- Closes the underside of a small camera quadcopter and carries its video electronics. 200,000 a year.
- Datum: underside of the body's floor, z up, y aft, x = 0 on the centreline. The floor is 31.6 mm wide and runs from y = -54 to 37.
- Four posts hang from it at x ±11.3, y -34 and 27: diameter 3.4, length 4.1, each with a 1.1 pilot hole.
- Video board centred at the origin: 21 x 32, 2.6 thick over its parts, giving off about 1 W.
- Downward camera at y = -28: 8 x 8, 3.8 deep, with a 5 mm lens.
- Folding arms turn on hubs of 11.2 diameter at (±22, 26), undersides at z = -0.1. Cover them from below without touching.
- Flat ground is 8.9 mm below the floor at the tail. Clumsy landings, air up to 40 °C.

The cover is a shallow ABS tray, injection moulded with 1.1 mm walls and drawn downward. It is 5.2 mm deep, enough for both modules and still about 3.7 mm clear of the ground.

Each post ends in a tapered cup, so four countersunk screws pull the cover into place without separate locating pins. The heads finish flush, where they can't catch on the ground.

The video board rests on two ledges 0.8 mm above the floor. Sixteen slots of 7 x 1.4 mm under it let its 1 W out. The camera sits in a square pocket with walls 2 mm high, and its lens looks through a 5.4 mm hole.

Two ears reach out under the hubs. Their tops lie 0.25 mm below the turning arms. They are cored from below to a 1.1 mm skin, because a solid ear almost 3 mm thick would sink as it cools. The core reaches in to the tray's side at about x = ±15.7, which leaves only the tray's own 1.1 mm wall. If it stopped at x = ±17, a solid strip 2.4 mm thick would be left where each ear joins the tray, over twice the wall, and that would sink too.

The part in FreeCAD (millimetres):

```python
"""Belly cover. x and y are the brief's; the underside of the body's floor, the brief's z = 0, is at z = 15.5 here."""

import math
import FreeCAD as App
import Part
from FreeCAD import Vector

WALL = 1.1
DRAFT = 1.0
SCREW_HEAD = 2.7
CLEAR_D = 1.6
CUP_D, CUP_H, CUP_TAPER = 3.65, 1.0, 8.0  # a cup centres the end of the other half's boss
TAIL_Y = 37.0
FLOOR_X, FLOOR_Z, BELLY_Z = 15.8, 15.5, 10.3
BULKHEAD_Y = -54.0
EAR = [(14, 4), (28, 17.5), (28.5, 30), (14, 35.5)]
EAR_Z = 12.2
BELLY_SCREWS = [(11.3, -34.0), (11.3, 27.0)]
VENT_YS, VENT_X = [-14 + 4 * k for k in range(8)], (2.0, 9.0)
BELLY_CAMERA_Y, BELLY_CAMERA_W, BELLY_LENS_D = -28.0, 8.0, 5.0
REAR_ROOT_BOTTOM = 15.4
EAR_TOP = REAR_ROOT_BOTTOM - 0.25
VIDEO_SIZE = (21.0, 32.0)
VIDEO_Y = 0.0
VIDEO_Z = BELLY_Z + WALL + 0.8


def oblong(x0, x1, y0, y1):
    return [(x0, y0), (x1, y0), (x1, y1), (x0, y1)]


def centred(size, at=(0, 0)):
    return oblong(at[0] - size[0] / 2, at[0] + size[0] / 2, at[1] - size[1] / 2, at[1] + size[1] / 2)


def directions(points):
    """The directions of the sides that meet at each corner."""
    corners = [Vector(x, y, 0) for x, y in points]
    along = [(b - a).normalize() for a, b in zip(corners, corners[1:] + corners[:1])]
    return list(zip(along[-1:] + along[:-1], along))


def inset(points, distance):
    """The corners of a counter-clockwise outline whose sides move in by a distance."""
    moved = []
    for (x, y), (a, b) in zip(points, directions(points)):
        k = distance / (1 + a.dot(b))
        moved.append((x - k * (a.y + b.y), y + k * (a.x + b.x)))
    return moved


def outline(points, radius, z):
    """The closed wire through counter-clockwise corners, rounded by the radius."""
    corners = [Vector(x, y, z) for x, y in points]
    if not radius:
        return Part.makePolygon(corners + corners[:1])
    centres = [Vector(x, y, z) for x, y in inset(points, radius)]
    arcs = []
    for corner, centre, (a, b) in zip(corners, centres, directions(points)):
        start = centre + Vector(a.y, -a.x, 0) * radius
        middle = centre + (corner - centre).normalize() * radius
        end = centre + Vector(b.y, -b.x, 0) * radius
        arcs.append((start, middle, end))
    edges = []
    for arc, following in zip(arcs, arcs[1:] + arcs[:1]):
        edges.append(Part.Arc(*arc).toShape())
        edges.append(Part.LineSegment(arc[2], following[0]).toShape())
    return Part.Wire(edges)


def prism(points, radius, start, end, draft=DRAFT):
    """The profile extruded from one level to another; it narrows on its way by the draft."""
    profile = outline(points, radius, start)
    if not draft:
        return Part.Face(profile).extrude(Vector(0, 0, end - start))
    narrowing = abs(end - start) * math.tan(math.radians(draft))
    tip = outline(inset(points, narrowing), radius - narrowing if radius else 0, end)
    return Part.makeLoft([profile, tip], True, True)


def countersink(centres, level):
    """Holes for countersunk screws that come from below and end flush at that level."""
    sink = (SCREW_HEAD - CLEAR_D) / 2
    holes = []
    for x, y in centres:
        at = Vector(x, y, level)
        head = Part.makeCone(SCREW_HEAD / 2, CLEAR_D / 2, sink, at)
        holes.append(head.fuse(Part.makeCylinder(CLEAR_D / 2, WALL + 0.1, at)))
    return holes


def cups(centres, level):
    """Tapered seats, at that level, for the ends of the other half's bosses."""
    bottom = CUP_D / 2 - CUP_H * math.tan(math.radians(CUP_TAPER))
    return [Part.makeCone(bottom, CUP_D / 2, CUP_H, Vector(x, y, level)) for x, y in centres]


def flipped(point):
    return (-point[0], *point[1:])


def sides(*points):
    return [p for point in points for p in (point, flipped(point))]


def pair(*solids):
    return [s for solid in solids for s in (solid, solid.mirror(Vector(0, 0, 0), Vector(1, 0, 0)))]


def raised(a, b, z):
    """The point at level z on the line through two points."""
    return (a[0] + (b[0] - a[0]) * (z - a[1]) / (b[1] - a[1]), z)


def belly_body(wall=0.0):
    """The body of the tray, less a wall; with a wall it runs out through the top."""
    front, rear = BULKHEAD_Y + 0.2, TAIL_Y - 0.4
    top = FLOOR_Z + 2 * wall
    side = [
        (FLOOR_X - 1.8, BELLY_Z),
        (FLOOR_X - 0.2, BELLY_Z + 1.2),
        raised((FLOOR_X - 0.2, BELLY_Z + 1.2), (FLOOR_X, FLOOR_Z), top),
    ]
    across = inset(side + [flipped(p) for p in reversed(side)], wall)
    lengthwise = inset([
        raised((front + 0.06, BELLY_Z + 2.5), (front, FLOOR_Z), top),
        (front + 0.06, BELLY_Z + 2.5),
        (front + 6, BELLY_Z),
        (rear - 2.5, BELLY_Z),
        raised((rear - 2.5, BELLY_Z), (rear, FLOOR_Z), top),
    ], wall)
    section = Part.makePolygon([Vector(x, -60, z) for x, z in across + across[:1]])
    profile = Part.makePolygon([Vector(-20, y, z) for y, z in lengthwise + lengthwise[:1]])
    return Part.Face(section).extrude(Vector(0, 100, 0)).common(Part.Face(profile).extrude(Vector(40, 0, 0)))


floor = BELLY_Z + WALL

# Ears under the rear hinges, cored from below; the core runs in past the tray's side, which is added after it and closes it
ear = prism(EAR, 2, EAR_TOP, EAR_Z, draft=8)
hollow = [(15, 7.4), (26.5, 18.3), (26.9, 28.9), (15, 33.3)]
ear = ear.cut(prism(hollow, 1, EAR_Z, EAR_TOP - WALL))
cover = belly_body().fuse(pair(ear))
cover = cover.cut(belly_body(WALL)).removeSplitter()

# Vents, camera pocket and the ledges of the video module
vents = [prism(oblong(*VENT_X, y - 0.7, y + 0.7), 0.6, BELLY_Z, floor, draft=0) for y in VENT_YS]
cover = cover.cut(pair(*vents))
at = (0, BELLY_CAMERA_Y)
cover = cover.fuse(prism(centred((BELLY_CAMERA_W + 2.2,) * 2, at), 1, floor, floor + 2))
cover = cover.cut([
    prism(centred((BELLY_CAMERA_W + 0.2,) * 2, at), 0, floor + 2, floor),
    Part.makeCylinder((BELLY_LENS_D + 0.4) / 2, WALL, Vector(*at, BELLY_Z)),
])
ledge = oblong(VIDEO_SIZE[0] / 2 - 1.2, VIDEO_SIZE[0] / 2, VIDEO_Y - VIDEO_SIZE[1] / 2, VIDEO_Y + VIDEO_SIZE[1] / 2)
cover = cover.fuse(pair(prism(ledge, 0, floor, VIDEO_Z)))

boss_r = (CUP_D + 1.9) / 2
boss_tip_r = boss_r - CUP_H * math.tan(math.radians(DRAFT))
cover = cover.fuse([Part.makeCone(boss_r, boss_tip_r, CUP_H, Vector(x, y, floor)) for x, y in sides(*BELLY_SCREWS)])
cover = cover.cut(cups(sides(*BELLY_SCREWS), floor))
cover = cover.cut(countersink(sides(*BELLY_SCREWS), BELLY_Z))

result = cover.removeSplitter()
Part.show(result)
```
